Design the axle that joins a gear to a robot's drive wheel. All positions run outward from the inner side of the inner bearing.

- Two 608 bearings, 8 mm bore: 0 to 7 mm and 26 to 33 mm. Inner rings are 12.5 mm outside, and turn with the axle.
- Gear: sintered steel, 17 to 25 mm, 9.98 mm bore with a flat 1 mm deep.
- Wheel hub: glass-filled nylon, 33 to 52.5 mm, 8.06 mm bore with a flat 1 mm deep. It is held by an M4 × 10 screw and a 1 mm washer.
- Wheel load: 47 N at 45 mm; allow three times that for jolts.
- Torque: 1.9 N m rated, 3 N m peak, both ways.
- The outer end meets damp dust and floor cleaner.
- The wheel must come off for service.

Required: 4,000 a year.

The axle carries bending and reversing torque, and its end is exposed. Stainless 303 turns easily and does not rust in this use. I turn both bearing journals in one chucking, so that they share an axis, and then mill the flats.

It is 52 mm long. The 8 mm journals are 0.006 mm oversize, for a light press in the inner rings. Between them, a 12 mm collar sets the gear's distance from the inner bearing; it stays inside the ring's 12.5 mm. The gear sits on a 10 mm seat, whose end also stops the outer bearing.

Jolts of 141 N act 15.5 mm outside the outer bearing's middle: 141 × 15.5/50 = 44 MPa. Peak torque adds about 42 MPa in shear at the flat. Both are low for this steel.

Two flats pass the torque without keys. The hub's is 1 mm deep. The gear's is 1.03 mm deep and runs on across the outer journal, to 33 mm, because the gear passes that journal on its way to its seat: the flat in its bore lies 3.99 mm from the axis, and the journal's radius is 4.003 mm, so a fully round journal would be scraped by 0.013 mm. The axle's flat lies 3.97 mm from the axis and clears the gear's by 0.02 mm. It takes a strip only 1 mm wide off the bearing's seat, and the gear's press on the 10 mm seat stays, which keeps the gear from rocking in that gap. The axle ends 0.5 mm inside the hub, so the washer clamps the hub and not the axle. The M4 thread is 10 mm deep.

The part in FreeCAD (millimetres):

```python
"""Axle. z runs outward; the inner side of the inner bearing, the brief's zero, lies at z = 3."""

import FreeCAD as App
import Part
from FreeCAD import Vector

AXLE_PRESS = 0.006
BEARING_608 = (8, 22, 7, 12.5)
AXLE_Z = (3, 10, 20, 29, 36, 55)  # end, collar, gear seat, journal, wheel flat, end
AXLE_COLLAR, AXLE_SEAT, FLAT_DEPTH = 12, 10, 1
GEAR_FLAT_DEPTH = 1.03  # this flat runs on across the outer journal, so that the gear passes without scraping it


def turned(*profile):
    """A solid of revolution about z, from (radius, z) corners."""
    points = [Vector(r, 0, z) for r, z in profile]
    face = Part.Face(Part.makePolygon(points + points[:1]))
    return face.revolve(Vector(0, 0, 0), Vector(0, 0, 1), 360)


def axle_profile():
    a, b, c, d, _, f = AXLE_Z
    r, collar, seat = (BEARING_608[0] + AXLE_PRESS) / 2, AXLE_COLLAR / 2, AXLE_SEAT / 2
    return [(r - 0.5, a), (r, a + 0.5), (r, b), (collar, b), (collar, c), (seat, c), (seat, d - 0.4), (seat - 0.4, d), (r, d), (r, f - 0.5), (r - 0.5, f)]


AXLE_FLATS = [(AXLE_SEAT / 2 - GEAR_FLAT_DEPTH, AXLE_Z[2], AXLE_Z[4]), (BEARING_608[0] / 2 - FLAT_DEPTH, AXLE_Z[4], AXLE_Z[5])]  # from the axis, from, to
AXLE_THREAD, AXLE_DRILL = 10, 13

end = AXLE_Z[5]
axle = turned((0, AXLE_Z[0]), *axle_profile(), (0, end))
for y, z0, z1 in AXLE_FLATS:
    axle = axle.cut(Part.makeBox(12, FLAT_DEPTH + 0.5, z1 - z0, Vector(-6, y, z0)))
axle = axle.cut(Part.makeCylinder(2, AXLE_THREAD, Vector(0, 0, end - AXLE_THREAD)))
axle = axle.cut(turned((0, end), (1.65, end), (1.65, end - AXLE_DRILL), (0, end - AXLE_DRILL - 1)))

result = axle.removeSplitter()
Part.show(result)
```
